When a wafer box stands on a load port, a clamp hooks into its underside and pulls it down with up to 100 N; this part gives the clamp its hold. Heights count from the plane of the port's pins, distances from the wafers' axis. The clamp comes from behind, takes an edge 26 mm wide that ends 36 mm behind the axis, and pulls on a face about 4 mm high, with 12 mm free above it. Nothing may reach below the pins' plane. The box's floor is polycarbonate, 3.5 mm thick, and is moulded round the top of this part; its outside lies 22 mm high at the axis and drops by 0.6° toward the door. The box is washed and sees -40 to 60 °C. The maker needs 100,000 a year.

The pull has to get from a small lip into a thin floor without tearing out. I mould the block in PC, which fuses with the floor.

The lip is 26 mm wide, stands out 7 mm and is 2.9 mm thick at its root. With all 100 N at its edge the stress is 100 × 7 / (26 × 2.9² / 6) = 19 MPa, which PC bears; the root is rounded by 1.2 mm. Its underside stays 1 mm above the pins' plane.

On the door side of the lip stands a cross wall, backed by a U-shaped boss. The wall ties the lip to two runners 90 mm long, whose webs root in the floor and spread the pull lengthwise. The runners carry outward flanges, and a box open toward the door joins them in front.

The foot is 2.8 mm thick with edges bevelled by 15°, wider at the top, so the floor closes round it. Only 0.5 mm of it at the rear and 1.4 mm in front lie in the floor, so the bond needs a pull test.

The model, in build123d:

```python
"""Hold-down block. Origin on the wafers' axis, 21.9 over the pins' plane; z points up and y toward the door.

DATUM_Y, SKIRT_Y and FOOT_Y are places in the whole box, counted downward.
"""

import functools
import math
from build123d import *

DRAFT = 0.6
SLOPE = math.tan(math.radians(DRAFT))
DATUM_Y = 166.5  # plane of the feet of the load port's pins
SKIRT_Y = DATUM_Y - 1
FOOT_Y = 144.6
CUP_H = SKIRT_Y - FOOT_Y
BLOCK_FOOT = [(23, -48), (23, -32), (20, -26), (20, 9), (49, 9), (49, 44)]  # tongue and cross plate
BLOCK_TOP, BLOCK_T, BLOCK_WINDOW, WINDOW_Y = 1.1, 2.8, (19, 21), -8
RUNNER_X, RUNNER_Y = (30.5, 33.5, 41.5), (-55, 9, 35)  # a runner's web and flange; its rear end, and the box between the two
HOOK_Y, HOOK_W, HOOK_L = -29, 26, 7


def both_sides(half):
    return half + [(-x, y) for x, y in reversed(half) if x]


def drafted(axis, *rows):
    """A drafted block through rectangles: (place along the axis, from and to along each of the other two axes)."""
    def corner(at, u, v):
        return {"x": (at, u, v), "y": (u, at, v), "z": (u, v, at)}[axis]

    rims = [Wire.make_polygon([corner(at, u0, v0), corner(at, u1, v0), corner(at, u1, v1), corner(at, u0, v1)]) for at, u0, u1, v0, v1 in rows]
    return Solid.make_loft(rims, ruled=True)


def wedge(axis, *rows, mode=Mode.ADD):
    add(drafted(axis, *rows), mode=mode)


def rib(x0, x1, y0, y1, root, tip, mode=Mode.ADD):
    """A rib along z; its sizes hold at the tip."""
    lean = abs(tip - root) * SLOPE
    (x0, x1), (y0, y1) = sorted((x0, x1)), sorted((y0, y1))
    wedge("z", (root, x0 - lean, x1 + lean, y0 - lean, y1 + lean), (tip, x0, x1, y0, y1), mode=mode)


def turned(*points, arc=360):
    """A round feature about z from its section (r, z); an arc starts at +x."""
    with BuildPart() as body:
        with BuildSketch(Plane.XZ):
            Polygon(*points, align=None)
        revolve(axis=Axis.Z, revolution_arc=arc)
    return body.part


def boss(inside, outside, root, tip, arc=360):
    """A drafted tube or pin; its radii hold at the tip."""
    lean = abs(tip - root) * SLOPE
    return turned((max(inside - lean, 0), root), (outside + lean, root), (outside, tip), (inside, tip), arc=arc)


def block_hollows():
    """The box's mouth, which opens toward the door, and the room over each runner's flange."""
    (_, web, outer), (rear, back, front), under = RUNNER_X, RUNNER_Y, BLOCK_TOP - BLOCK_T
    mouth = [(y, 2.8 - outer - e, outer - 2.8 + e, 5.2 - CUP_H - e, under + e) for y in (back + 3.4, front + 35) for e in [(y - back) * SLOPE]]
    steps = [[(y, side * (web + e), side * (outer + 1), 2.5 + e - CUP_H, BLOCK_TOP) for y in (back, rear - 30) for e in [(y - rear) * SLOPE]] for side in (1, -1)]
    return [drafted("y", *rows) for rows in (mouth, *steps)]


@functools.cache
def make_hold_down():
    (inner, web, outer), (rear, back, front) = RUNNER_X, RUNNER_Y
    with BuildPart() as block:
        # Two runners, tied by a box and a cross wall
        for side in (1, -1):
            rib(side * inner, side * outer, rear, front, BLOCK_TOP, -CUP_H)
        rib(-web, web, back + 1.2, front - 0.1, BLOCK_TOP, 2.5 - CUP_H)
        for y in (back + 1, HOOK_Y):
            rib(-web, web, y, y + 2.1, BLOCK_TOP, -CUP_H)
        # U boss, and the lip over which the load port's clamp hooks
        for x in (HOOK_W / 2, -HOOK_W / 2):
            rib(x - 1.3, x + 1.3, HOOK_Y + HOOK_W / 2, back + 2, BLOCK_TOP, -CUP_H)
        with Locations((0, HOOK_Y + HOOK_W / 2 + 1.5)):
            add(boss(HOOK_W / 2 - 1.1, HOOK_W / 2 + 1.1, BLOCK_TOP, -CUP_H, arc=180), rotation=(0, 0, 180))
        wedge("y", (HOOK_Y + 1, -HOOK_W / 2, HOOK_W / 2, -CUP_H, 3 - CUP_H), (HOOK_Y - HOOK_L, -HOOK_W / 2, HOOK_W / 2, -CUP_H, 2.5 - CUP_H))
        # The foot lies in the floor, which closes over its bevel
        with BuildSketch(Plane.XY.offset(BLOCK_TOP)) as foot:
            Polygon(*both_sides(BLOCK_FOOT), align=None)
            fillet(foot.vertices(), 3)
            with Locations((0, WINDOW_Y)):
                Rectangle(*BLOCK_WINDOW, mode=Mode.SUBTRACT)
        extrude(amount=-BLOCK_T, taper=15)
        add(block_hollows(), mode=Mode.SUBTRACT)
        fillet([block.edges().sort_by_distance((x, HOOK_Y, 3 - CUP_H))[0] for x in (-web - 1, 0, web + 1)], 1.2)  # roots of the flanges and the hook
        in_mouth = block.edges().filter_by_position(Axis.Y, back + 3.3, front).filter_by_position(Axis.X, 1 - outer, outer - 1)
        fillet([edge for edge in in_mouth if edge.center().Z > 4 - CUP_H and edge.is_interior], 1.2)
    return block.part


result = make_hold_down()
```
